This axle carries a track's idler wheel in its fork. The datum is the middle of the wheel.

The fork has two plates, 7.9 mm thick, with inner faces 25.4 mm to either side and reamed 20 mm holes. Between them lie two ball bearings of 20 mm bore, centred 11 mm to either side, with spacers; rings and spacers stack up to 50.7 mm. The inner rings must not creep, so plates, spacers and rings have to be held together as one solid pack. The wheel turns; the axle doesn't.

At peak drive torque the track loads the wheel with 14 kN. The place is wet and muddy, and the axle must come out with hand tools after years of that. We build 80 a year.

The pack has to be squeezed, so the axle is also a bolt: a head at one end and an M16 thread at the other. It is turned from 42CrMo4 and zinc plated.

The shank is 19.98 mm in diameter, a sliding fit in rings and plates. It is 65.7 mm long, 1 mm less than the 66.7 mm over both plates. It therefore ends inside the last plate, and the nut presses on the plate and not on the axle's shoulder. At 80 N m an M16 nut clamps with about 25 kN.

Taken as a plain beam, the axle sees 7 kN × 18.4 mm = 129 N m, or about 165 MPa in 20 mm. Clamping lowers this.

The thread is 25 mm long, for a 3 mm washer and a full lock nut. The round head, 30 mm wide and 8 mm thick, has two flats for a 24 mm spanner.

The model, in OpenSCAD:

```openscad
/*
Idler axle. Its shank ends inside the last plate, so that the M16 nut, drawn to 80 N m, clamps plates, spacers and inner rings as one.
The head bears on the first plate at z = 0, and the shank runs towards -z; the middle of the wheel is at z = -33.3.
*/

$fn = 96;

PLATE_8 = 7.94;
PITCH = 2;
AXLE_D = 19.98;
AXLE_THREAD = 25;
SLIDER = 50.8;
eps = 0.01;

grip = SLIDER + 2 * PLATE_8;
shank = grip - 1;
size = 16;
diameter = AXLE_D;

end = -shank - AXLE_THREAD;
tip = 0.7 * PITCH;

module bolt() {
    rotate_extrude()
        polygon([
            [0, 8],
            [15 - 1.5, 8], [15, 8 - 1.5],
            [15, 0.4], [15 - 0.4, 0],
            [diameter / 2, 0],
            [diameter / 2, -shank + 0.4], [diameter / 2 - 0.4, -shank],
            [size / 2, -shank],
            [size / 2, end + tip], [size / 2 - tip, end],
            [0, end]
        ]);
}

difference() {
    bolt();
    for (side = [-1, 1])
        translate([side * 17, 0, 4])
            cube([10, 30 + 2 * eps, 8 + 2 * eps], center = true);  // flats for a 24 mm spanner
}
```
